After assembly a small motor's rotor is balanced by removing metal at its two ends. Design the ring that provides this metal; the same ring serves both ends, so 120,000 are needed a year.

- It lies flat on the end of a steel core 16.2 mm across, with magnets outside that diameter. It must not lead magnetic flux between them.
- It passes over a 9.02 mm shaft seat.
- At the front it is trapped between the core and a shaft collar 10.5 mm across, and takes the pressing force as the core is pushed on.
- Fixed parts surround it at 19.8 mm diameter. At the rear a fixed face lies 1.87 mm from the core's end. Keep at least 0.5 mm clear of both.
- A bearing 15 mm across is pressed on the shaft 10 mm behind the core's rear end.
- Speed is up to 6000 rpm.

Steel here would bridge the magnets' ends, so the ring is brass C260, which is non-magnetic, dense and easy to drill.

It is a plain flat ring, 1.2 mm thick, which leaves 0.67 mm to the fixed face at the rear. The outside of 18.4 mm keeps 0.7 mm clear all round and puts metal far out, where each drilled milligram counts most. Beyond 8.1 mm radius it covers the magnets, so a hole there must stop short of them. A 2 mm hole through it at 7 mm radius removes 32 mg, a correction of 0.22 g mm. The rear bearing reaches 7.5 mm radius and would block the drill, so the rotor must be balanced on its bare journals, before that bearing goes on.

The 9.2 mm bore slips over the shaft seat with 0.09 mm a side, yet the 10.5 mm collar still bears on the ring. Adhesive fixes it to the core. A compound die cuts bore and rim in one stroke, so they are concentric. But the ring weighs 2.04 g, and the play in its bore lets it sit 0.09 mm off centre: 0.18 g mm, most of what one hole corrects. A jig must therefore centre it by its rim until the core is pressed home and the adhesive has set; what error is left is drilled away in balancing.

The part in build123d (millimetres):

```python
"""Balance ring."""

from math import cos, radians, sin
from build123d import *

BALANCE_D, BALANCE_BORE, BALANCE_T = 18.4, 9.2, 1.2


def polar(r, angle):
    return r * cos(radians(angle)), r * sin(radians(angle))


def ring(outer_r, inner_r, arc=360):
    """An annulus, or the part of it that lies about +X."""
    with BuildSketch() as sketch:
        Circle(outer_r)
        Circle(inner_r, mode=Mode.SUBTRACT)
        if arc < 360:
            Polygon((0, 0), polar(2 * outer_r, -arc / 2), polar(2 * outer_r, arc / 2), align=None, mode=Mode.INTERSECT)
    return sketch.sketch


outside = BALANCE_D
bore = BALANCE_BORE
length = BALANCE_T

with BuildPart() as tube:
    extrude(ring(outside / 2, bore / 2), amount=length)

result = tube.part
```
